- The sprung half of a detent that holds a drone's folding arm at both ends of its swing.
- Datum: hinge pin axis, 0.45 mm above the arm's top face, where this part's plate rests.
- A hardened cam turns below with the arm. Its two tracks run at 3.4 to 4.9 mm radius, 1.5 mm deep from the arm's top. As the arm leaves a stop, cam and teeth together lift this part 0.07 mm a degree for 5 degrees, then 0.024 for 18: 0.78 mm in all. The cam's own gentle ramp is 12 degrees long, and its steep one runs on 6 degrees past the stop to take up play.
- A 9.2 mm spring with a 6.2 mm bore pushes down from above with 104 to 149 N.
- The housing is bored 10.1 mm, with two opposite keyways 2.3 mm wide, 13.6 mm across their ends, square to the arm's mid-swing line. They take the reaction, up to 0.5 N m without friction and 0.66 with a friction of 0.1 on ramps and keyways.
- The pin is 3 mm and stands still.
- Greased, outdoors, thousands of folds.
- 12,000 a year.

Two teeth must match the cam's ramps while carrying up to 149 N, so they need hard steel and curved flanks. Milling those flanks 12,000 times a year would be slow. Metal injection moulding forms them directly in 420 stainless, which is then hardened and tumbled smooth.

The plate is 9.6 mm across and 1 mm thick, with a 3.2 mm hole that clears the pin. Two ears, 13.2 mm over their tips, run in the keyways, square to the teeth. At about 5.8 mm radius each takes 0.66 / (2 x 0.0058) = 57 N, friction included.

The teeth are 1.23 mm high: the 0.78 mm lift plus the 0.45 mm gap. Their flanks are helical with the cam's own two slopes, so they touch over an area. Only where one slope gives way to the next do they pass on an edge, which will wear first. The teeth stop at 3.6 mm radius. There the steep ramp stands at 48 degrees. Nearer the pin it would be steeper and lock at less friction: at the hole's edge it would stand at 68 degrees and lock at about 0.3.

The model, in CadQuery:

```python
"""Hinge follower."""

import math
import cadquery as cq

PIN_D = 3
CAM_D = 9.8
TRACK_BORE = 6.8
STEEP, GENTLE = (5, 0.07), (18, 0.024)  # the ramps, from the stop on: degrees of fold, and lift a degree
FOLLOWER_Z, FOLLOWER_H, FOLLOWER_EARS, TOOTH_FLAT, TOOTH_GENTLE = 0.45, 1, (13.2, 2.2), 3, 6  # a tooth's flanks have the ramps' slopes; degrees of its half tip and gentle flank
CAM_LIFT = STEEP[0] * STEEP[1] + GENTLE[0] * GENTLE[1]


def slope(degrees):
    return math.tan(math.radians(degrees))


def lobes(flat, gentle, high):
    """Two opposite lobes along x, from their tips on z = 0 down to -high. Their flanks are helical: flat, gentle for so many degrees, then steep."""
    knee = gentle * GENTLE[1]
    corners = [(flat, 0), (flat + gentle, -knee), (flat + gentle + (high - knee) / STEEP[1], -high)]
    other_side = [(-a, z) for a, z in reversed(corners)]

    def flank(section, x, side):
        for (a, u), (b, v) in zip(side, side[1:]):
            points = [(x * slope(a + (b - a) * k / 4), u + (v - u) * k / 4) for k in range(1, 5)]
            section = section.spline(points, parameters=[0.0, 1.0, 2.0, 3.0, 4.0], includeCurrent=True)
        return section

    sections = []
    for x in (1, CAM_D / 2 + 0.3):
        section = cq.Workplane("YZ", origin=(x, 0, 0)).moveTo(x * slope(flat), 0)
        section = flank(section, x, corners)
        section = section.lineTo(x * slope(other_side[0][0]), -high)
        section = flank(section, x, other_side)
        sections.append(section.close().val())
    lobe = cq.Workplane(obj=cq.Solid.makeLoft(sections, True))
    return lobe.union(lobe.rotate((0, 0, 0), (0, 0, 1), 180))


tooth = FOLLOWER_Z + CAM_LIFT

# nearer the pin the ramp would be steeper and lock at less friction
teeth = (
    cq.Workplane("XY", origin=(0, 0, -tooth))
    .circle((CAM_D - 0.2) / 2)
    .circle((TRACK_BORE + 0.4) / 2)
    .extrude(tooth)
    .intersect(
        lobes(TOOTH_FLAT, TOOTH_GENTLE, tooth)
        .rotate((0, 0, 0), (1, 0, 0), 180)
        .translate((0, 0, -tooth))
    )
)

ears = (
    cq.Workplane("XY")
    .rect(FOLLOWER_EARS[1], FOLLOWER_EARS[0])
    .extrude(FOLLOWER_H)
    .edges("|Z")
    .fillet(0.3)
)

follower = (
    cq.Workplane("XY")
    .circle((CAM_D - 0.2) / 2)
    .extrude(FOLLOWER_H)
    .union(ears)
    .union(teeth)
    .faces(">Z")
    .workplane(origin=(0, 0, 0))
    .hole(PIN_D + 0.2)
)

result = follower
```
